The knee of a walking robot is a fork round a belt pulley; this part is the fork's outer side, away from the shin. With the knee axis as origin, x toward the foot and z outward from the thigh's middle, the thigh's flat side lies at z = 14. Its tube ends at x = -38 and its end block at x = -26. It has M3 threads at x = -32, y = ±5 and ±15, and dowels of 3 mm at x = -32, y = ±10, which all shift ±1.2 mm along x when the belt is tensioned. Two posts from the fork's other side end at z = 14 too, with M3 threads at x = -18, y = ±29. The pulley's stub carries a 12 × 28 × 8 mm bearing from z = 14 to 22, held by a screw with a 15 mm washer that turns with it. Belt tension puts 670 N on the bearing. Eight are made a year.

Six screws tie this side into the fork: four into the thigh's block and two into the posts. Two 3.02 mm dowel holes place it, so both bearings of the pulley line up. Because the whole fork moves when the belt is tensioned, the plate's edge stops 1.2 mm short of the thigh tube's end and needs no slots.

I mill it from 7075-T6 as a 4 mm plate, 64 mm wide at the thigh and closing to a 58 mm round at the knee. The bearing is twice as deep as the plate, so a 36 mm boss carries on to z = 23.5 and gives a 4 mm wall round it.

The outer ring sits in a 27.99 mm seat with a light press, since the inner ring slides on the stub until its screw clamps it. A 24 mm opening leaves a 1.4 mm lip behind the ring and room for the turning washer.

The part in OpenSCAD (millimetres):

```openscad
// Knee cover, from the knee axis with x toward the foot. Here z points toward the shin, against the brief's z, so the part lies from z = -14 to -23.5.

$fn = 180;
eps = 0.01;

THIGH = 385;
CLEAR_3 = 3.4;
LEAD_IN = 0.3;
DOWEL_SLIP = 3.02;
B6001 = [12, 28, 8];  // bore, outside diameter, width
LIP = 24;
PRESS = 0.01;  // one ring of each bearing is pressed lightly and the other slides, so that it keeps its play and no press goes through its balls
SEAT = B6001[1] - PRESS;
END_PLAY = 0.1;
TUBE_THICK = 28;
TUBE_X = [78, 347];
SIDE_IN = TUBE_THICK / 2;
SIDE_OUT = 18;
KNEE_D = 58;
KNEE_HALF = 32;
KNEE_ROW = 6;
KNEE_SCREWS = [-15, -5, 5, 15];
KNEE_DOWELS = [-10, 10];
KNEE_SLIDE = 1.2;
JACK_X = [-24, -12];
JACK_WIDE = 6;
JACK_Y = KNEE_HALF - JACK_WIDE / 2;
CORNER_R = 1.5;

at = TUBE_X[1] - THIGH;  // the tube's end
edge = at + KNEE_SLIDE;
boss_end = -SIDE_IN - B6001[2] - 1.5;

// A cylinder between two heights.
module disc(d, z0, z1) {
    translate([0, 0, min(z0, z1)])
        cylinder(d = d, h = abs(z1 - z0));
}

// A hole through the plate.
module plate_hole(d, x, y) {
    translate([x, y, 0])
        disc(d, -SIDE_OUT - eps, -SIDE_IN + eps);
}

// A plate round the joint that reaches over the collar at the end of the tube, with its screw and dowel holes.
module side_plate() {
    difference() {
        translate([0, 0, -SIDE_OUT])
            linear_extrude(SIDE_OUT - SIDE_IN)
                offset(r = CORNER_R) offset(delta = -CORNER_R)
                    hull() {
                        circle(d = KNEE_D);
                        translate([edge, -KNEE_HALF])
                            square([-edge, 2 * KNEE_HALF]);
                    }
        for (y = KNEE_SCREWS)
            plate_hole(CLEAR_3, at + KNEE_ROW, y);
        for (y = KNEE_DOWELS)
            plate_hole(DOWEL_SLIP, at + KNEE_ROW, y);
    }
}

// The seat of the pulley's bearing, which is pressed in, with its lip and lead-in.
module side_bearing() {
    disc(SEAT, -SIDE_IN + eps, -SIDE_IN - B6001[2] - END_PLAY);
    disc(LIP, -SIDE_IN + eps, boss_end - 1);
    translate([0, 0, -SIDE_IN - LEAD_IN - eps])
        cylinder(d1 = SEAT - 2 * eps, d2 = SEAT + 2 * (LEAD_IN + eps), h = LEAD_IN + 2 * eps);
}

difference() {
    union() {
        side_plate();
        disc(B6001[1] + 8, -SIDE_IN - 1, boss_end);
    }
    side_bearing();
    for (side = [-1, 1])
        plate_hole(CLEAR_3, (JACK_X[0] + JACK_X[1]) / 2, side * JACK_Y);
}
```
